Two wrist axes of a robot arm have 40 mm servo motors that drive belts, and each motor must be shifted to tension its belt and then held fast. Taking the motor's axis as the datum and x along the belt, the motor has a Ø30 pilot, 2.5 mm high, and four clearance holes for M3 on a 46 mm circle at 45°, through a 5 mm flange. The arm offers M3 threads at (26, 0) and (−26, ±12). One of the two places is a round seat of Ø75 about the motor's axis. The belt needs 1 mm of adjustment each way and pulls with up to 67 N. The space is dry and closed. At two per arm, 800 are needed a year.

The motor's own holes don't allow a shift, so a plate goes between motor and arm. The motor is screwed to it once, and the plate slides. Three slots, 3.4 mm wide with 2 mm of travel along x, give the 1 mm each way.

Steel S235 of 3 mm is enough: an M3 thread has six turns in it, and M3 × 8 screws pass the 5 mm flange and end flush. The blank and slots are laser cut. The Ø30 H7 bore, which centres the motor, and the four threads are machined afterwards, and the plate is zinc plated.

The outline is 62 × 42 mm, cut back to a narrower end round the single slot. Its corners are rounded to 3 mm for a reason: shifted by 1 mm, a rounded corner reaches 37.1 mm from the seat's centre and clears its 37.5 mm radius. A sharp one would reach 38.3 mm.

The part in CadQuery (millimetres):

```python
"""Small motor plate."""

import cadquery as cq

CLEARANCE = {3: 3.4}
LEAD_IN = 0.5

MOTOR_PILOT_D, MOTOR_CIRCLE, MOTOR_SCREW = 30, 46, 3
SMALL_PLATE_OUTLINE = [(-31, -21), (21, -21), (31, -5), (31, 5), (21, 21), (-31, 21)]
SMALL_PLATE_T, SMALL_PLATE_SLOTS, SMALL_PLATE_TRAVEL = 3, [(26, 0), (-26, -12), (-26, 12)], 2

blank = (
    cq.Workplane("XY")
    .polyline(SMALL_PLATE_OUTLINE)
    .close()
    .extrude(SMALL_PLATE_T)
    .edges("|Z")
    .fillet(3)
)

plate = (
    blank.faces(">Z")
    .workplane(origin=(0, 0, 0))
    .pushPoints(SMALL_PLATE_SLOTS)
    .slot2D(SMALL_PLATE_TRAVEL + CLEARANCE[3], CLEARANCE[3])
    .cutThruAll()
    # motor pilot
    .faces(">Z")
    .workplane(origin=(0, 0, 0))
    .hole(MOTOR_PILOT_D)
    .faces("<Z")
    .edges(cq.selectors.RadiusNthSelector(-1))
    .chamfer(LEAD_IN)
    # motor threads
    .faces(">Z")
    .workplane(origin=(0, 0, 0))
    .polarArray(MOTOR_CIRCLE / 2, 45, 360, 4)
    .hole(MOTOR_SCREW)
)

result = plate
```
